A hobby servo drives a miniature chain, and this is the wheel on its shaft. Take the top of the servo's 12 mm collar as datum.

The shaft has a 24-tooth spline, 5.8 mm over the teeth and 5.3 mm at the roots, which rises 3.5 mm and has an M3 thread in its end. The chain is 03C: pitch 4.76 mm, bushes 2.48 mm, 2.38 mm between the inner plates, which are 4.5 mm high. Its middle plane runs 3 mm above the datum. The sprocket at the far end has nine teeth, and both must turn at the same speed.

Torque is 1.6 N m in use and 2.4 N m at stall, both ways. The servo's own bearing takes the chain's pull, so keep the overhang short. We use 20 a year.

Equal speed means nine teeth here too, on a pitch radius of 4.76 / (2 sin 20°) = 6.96 mm. At stall the chain pulls 2.4 / 0.00696 = 345 N.

The teeth sit round the hub and not above it, so the pull acts within the spline's own height, 3 mm over the collar. That leaves a wall of only 1.2 mm between the spline and the 8.2 mm hub. I use 42CrMo4 for it and for the small teeth.

The blank is turned, the teeth are milled and the spline is spark-eroded 3 mm deep, with 0.025 mm of play all round. A broach would leave its chips at the closed end, where the shaft must seat. A 1.5 mm web closes the socket; the M3 screw passes through it and clamps it on the shaft's end. The hub starts 0.5 mm above the collar and does not rub. The teeth are 2.1 mm thick, which leaves 0.14 mm a side between the chain's plates.

CAD program (CadQuery, mm):

```python
"""Servo sprocket. The origin is on the shaft's axis in the chain's middle plane, 3 mm above the collar's top; z points away from the servo."""

import math
import cadquery as cq

CLEAR = {2: 2.2, 2.5: 2.7, 3: 3.2}  # ISO 273, fine
CHAIN_PITCH = 25.4 * 3 / 16
SPROCKET_TEETH, SPROCKET_T, SPROCKET_OD, SPROCKET_HUB_D, SEAT_R = 9, 2.1, 15.6, 8.2, 1.3
SPROCKET_WEB = 1.5
SPROCKET_R = CHAIN_PITCH / 2 / math.sin(math.pi / SPROCKET_TEETH)
CHAIN_AT = 18  # from the middle of the plate, FRAME_T thick, on which the servo's ears lie
SPLINE_D, SPLINE_ROOT, SPLINE_TEETH, SPLINE_TOP, SPLINE_DEPTH, SPLINE_PLAY = 5.8, 5.3, 24, 14.5, 3, 0.025
FRAME_T = 8


def polar(r, angle):
    return r * math.cos(math.radians(angle)), r * math.sin(math.radians(angle))


def sprocket_outline():
    """Teeth for 03C chain, a bush's seat on x."""
    half = 60
    seat = cq.Vector(SPROCKET_R, 0) + cq.Vector(*polar(SEAT_R, 180 - half))
    flank = cq.Vector(*polar(1, 90 - half))
    tip = seat + flank * (math.sqrt(seat.dot(flank) ** 2 + SPROCKET_OD**2 / 4 - seat.Length**2) - seat.dot(flank))

    def at(p, side, n):
        return polar(p.Length, side * math.degrees(math.atan2(p.y, p.x)) + 360 * n / SPROCKET_TEETH)

    outline = cq.Workplane("XY").moveTo(*at(tip, -1, 0))
    for k in range(SPROCKET_TEETH):
        outline = (
            outline.lineTo(*at(seat, -1, k))
            .threePointArc(at(cq.Vector(SPROCKET_R - SEAT_R, 0), 1, k), at(seat, 1, k))
            .lineTo(*at(tip, 1, k))
            .threePointArc(at(cq.Vector(SPROCKET_OD / 2, 0), 1, k + 0.5), at(tip, -1, k + 1))
        )
    return outline.close()


def spline(play=0):
    return [polar((SPLINE_ROOT if k % 2 else SPLINE_D) / 2 + play, 180 * k / SPLINE_TEETH) for k in range(2 * SPLINE_TEETH)]


SPLINE_SEAT = FRAME_T / 2 + SPLINE_TOP - CHAIN_AT

teeth = sprocket_outline().extrude(SPROCKET_T / 2, both=True)
hub = (
    cq.Workplane("XY", origin=(0, 0, SPLINE_SEAT + SPROCKET_WEB))
    .circle(SPROCKET_HUB_D / 2)
    .extrude(-(SPLINE_DEPTH + SPROCKET_WEB))
)
# mates with the servo's 24 tooth spline
socket = cq.Workplane("XY", origin=(0, 0, SPLINE_SEAT)).polyline(spline(SPLINE_PLAY)).close().extrude(-SPLINE_DEPTH)

result = teeth.union(hub).cut(socket).faces(">Z").workplane(origin=(0, 0, 0)).hole(CLEAR[3])
```
